- Carries the two lower idlers and the guide rails of a swinging track unit.
- Datum: drive wheel axis; X along the sole, Z up.
- Idlers: axes at (123, -124) and (465, -124), each in two flanged bearings of 28 mm outside, 25 mm over their flanges.
- Tensioning slider: comes from the datum at 14° below X. Its fork, 26 high with a 10.1 gap, reaches from 232 to 266 along that line. An 8 mm pin crosses it at 253, 6 above the line.
- A key must reach the slider's tension screw, 1.5 below the line, from the far side.
- Lower rail: seat at Z -163, M4 at X 174, 294, 414.
- Upper rail: seat centred at (250, -2), sloping down 20.7°, M4 at ±13.
- Idler discs leave 40 mm between them.
- Loads at the outer idler, with the track's tension: 575 N upward and 870 N toward the wheel.
- Mud, grit, -20 to +60 °C.
- 160 a year.

The load at the outer idler bends a long, narrow beam, and the frame swings with the track, so it should be light. I mill it from 22 mm of 7075 and pocket both sides down to a 4 mm web.

The lower beam is then an I-section 24 mm high. Where it leaves the central leg, 145 mm from the idler, it sees 575 x 0.145 + 870 x 0.026 = 106 N m, or about 76 MPa.

At the slider the frame thins to a 10 mm tongue. The fork's cheeks lie in pockets 26.1 mm high, so the pockets' shoulders stop the frame from turning on its single pin. A 4.8 mm hole runs through the tongue for the key, with a wider mouth to guide it in.

A post rises to the upper rail's sloping seat. Bosses in the pockets give the lower rail's screws their thread. Both bearing bores go straight through, so they are bored in line. A bearing is pressed in from each side, so each bore has a 0.4 mm chamfer at both mouths. With a chamfer on one face only, the other bearing, 0.01 mm larger than its bore, would have to start over a sharp edge.

The model, in CadQuery:

```python
"""Track frame."""

import math
import cadquery as cq

LEAD_IN = 0.4  # chamfer at bores, spigots and shaft ends
TIGHT = 0.01  # interference of a press fit
SLIP = 0.05  # gap between the slider's fork and each shoulder of its pocket


def polar(radius, degrees, centre=(0, 0)):
    return centre[0] + radius * math.cos(math.radians(degrees)), centre[1] + radius * math.sin(math.radians(degrees))


def outline(workplane, points):
    """A closed polygon of (x, y) or (x, y, radius)."""
    corners = []
    for before, point, after in zip(points[-1:] + points[:-1], points, points[1:] + points[:1]):
        p, size = cq.Vector(*point[:2]), point[2] if len(point) > 2 else 0
        if size:
            a, b = (cq.Vector(*before[:2]) - p).normalized(), (cq.Vector(*after[:2]) - p).normalized()
            half = a.getAngle(b) / 2
            leg = size / math.tan(half)
            corners.append((p + a * leg, p + (a + b).normalized() * (size / math.sin(half) - size), p + b * leg))
        else:
            corners.append((p,))
    start = corners[0][-1]
    sketch = workplane.moveTo(start.x, start.y)
    for corner in corners[1:] + corners[:1]:
        sketch = sketch.lineTo(corner[0].x, corner[0].y)
        if len(corner) > 1:
            sketch = sketch.threePointArc(corner[1], corner[2])
    return sketch.close()


def run_angles(wheels):
    """The direction of each straight run of a band that goes anticlockwise round (x, y, radius)."""
    return [math.degrees(math.atan2(b[1] - a[1], b[0] - a[0]) + math.asin((a[2] - b[2]) / math.dist(a[:2], b[:2])))
            for a, b in zip(wheels, wheels[1:] + wheels[:1])]


def along_y(points, y0, y1):
    """The points lie in X and Z."""
    return outline(cq.Workplane("XZ", origin=(0, y0, 0)), points).extrude(y0 - y1)


SCREW_D = 4
PITCH = 0.7


def tap(plane, places, length, grip):
    """Tapped holes, sunk along -Z of the plane, for screws whose heads seat a grip above it."""
    depth = round(length - grip + 1.6 * PITCH, 1)
    drilled = round(depth + 1.7 * PITCH, 1)
    thread = cq.Workplane(plane).pushPoints(places).circle(SCREW_D / 2).extrude(-depth)
    core = cq.Workplane(plane).pushPoints(places).circle((SCREW_D - PITCH) / 2).extrude(-drilled)
    return thread.union(core)


LUG_R = 4
WHEEL_R = 110
IDLER_R = 62
ROLLER, TIP = (123, -124), (465, -124)
TRACK_WHEELS = ((0, 0, WHEEL_R), (*ROLLER, IDLER_R), (*TIP, IDLER_R))
ARM_DROP = 14
KNOB_AT = (253, 6)
KNOB_D = 8
FRAME_T = 22
WEB_T = 4
TONGUE_T = 10
BEAM_TOP = -139
BEAM_BOTTOM = -163
SLIDER_H = 26
FORK_FROM = 232
FORK_TO = 266
JACK_Z = -1.5
IDLER_BEARING = (12, 28, 8)
UPPER_RUN = run_angles(TRACK_WHEELS)[2] - 180
UPPER_RAIL_AT = cq.Location((0, 0, 0), (0, 1, 0), -UPPER_RUN) * cq.Location((235, 0, WHEEL_R - LUG_R - 20))  # on the post
LOWER_RAIL_X = (ROLLER[0] + TIP[0]) / 2
UPPER_RAIL_SCREWS = [(-13, 0), (13, 0)]
LOWER_RAIL_SCREWS = [(-120, 0), (0, 0), (120, 0)]


def on_post(x, z):
    place = (UPPER_RAIL_AT * cq.Location((x, 0, z))).toTuple()[0]
    return place[0], place[2]


def on_arm(x, z):
    return polar(z, 90 - ARM_DROP, polar(x, -ARM_DROP))


(a, axle), (b, _), half = ROLLER, TIP, FRAME_T / 2
frame = along_y([
    (a - 22, axle + 22, 21), (a - 22, BEAM_BOTTOM, 21), (b + 22, BEAM_BOTTOM, 21), (b + 22, axle + 22, 21),
    (b - 22, axle + 22, 21), (b - 22, BEAM_TOP, 10), (320, BEAM_TOP, 8),
    (272, -78, 8), (272, -46, 5), (262, -46, 5.2),
    (*on_post(13, -10), 5.2), (*on_post(20, -6), 2), on_post(20, 0),
    on_post(-20, 0), (*on_post(-20, -6), 2), (*on_post(-11, -10), 5.2),
    on_arm(FORK_FROM + 3.5, 14), (*on_arm(FORK_FROM + 3.5, -16), 5.2),
    (222, -84, 5), (232, BEAM_TOP, 10), (a + 22, BEAM_TOP, 10), (a + 22, axle + 22, 21),
], -half, half)

bosses = [(LOWER_RAIL_X + x + dx, z, 3.2) for x, _ in LOWER_RAIL_SCREWS
          for dx, z in ((-5, -160), (-5, -152), (5, -152), (5, -160))]
pocket = [(a + 14, -160, 3.2), *bosses, (b - 14, -160, 3.2), (b - 14, -143, 3.2), (317, -143, 8),
          (268, -81, 3.2), (227, -86, 3.2), (237, -143, 12), (a + 14, -143, 3.2)]
x0, x1, shoulder = FORK_FROM - 10, FORK_TO + 0.3, SLIDER_H / 2 + SLIP
seat = [(*on_arm(x, z), 5.5) for x, z in ((x0, -shoulder), (x1, -shoulder), (x1, shoulder), (x0, shoulder))]
for side in (-1, 1):
    frame = frame.cut(along_y(pocket, *sorted((side * WEB_T / 2, side * half))))
    frame = frame.cut(along_y(seat, *sorted((side * TONGUE_T / 2, side * half))))

# a bearing is pressed in from each face
bore_r = (IDLER_BEARING[1] - TIGHT) / 2
frame = (
    frame.cut(cq.Workplane("XZ").pushPoints([ROLLER, TIP]).circle(bore_r).extrude(half, both=True))
    .edges("%CIRCLE").filter(lambda e: abs(e.radius() - bore_r) < 1e-3)
    .chamfer(LEAD_IN)
)
frame = frame.cut(
    cq.Workplane("XZ").pushPoints([on_arm(*KNOB_AT)]).circle((KNOB_D + 0.1) / 2).extrude(half, both=True)
)

# a key reaches the tension screw through the frame
key_r, key_end = 4.8 / 2, FORK_FROM - FORK_TO - 24
key_way = (
    cq.Workplane("XZ", origin=(FORK_TO + 24, 0, JACK_Z))
    .polyline([(0, 0), (0, 6), (-17, 6), (-17 - (6 - key_r) * math.tan(math.radians(31)), key_r),
               (key_end, key_r), (key_end, 0)])
    .close()
    .revolve(360, (0, 0, 0), (1, 0, 0))
    .rotate((0, 0, 0), (0, 1, 0), ARM_DROP)
)
frame = frame.cut(key_way)

upper_rail = cq.Plane(UPPER_RAIL_AT)
lower_rail = cq.Plane(origin=(LOWER_RAIL_X, 0, BEAM_BOTTOM), xDir=(1, 0, 0), normal=(0, 0, -1))
frame = frame.cut(tap(upper_rail, UPPER_RAIL_SCREWS, length=20, grip=12))
frame = frame.cut(tap(lower_rail, LOWER_RAIL_SCREWS, length=16, grip=11))

result = frame
```
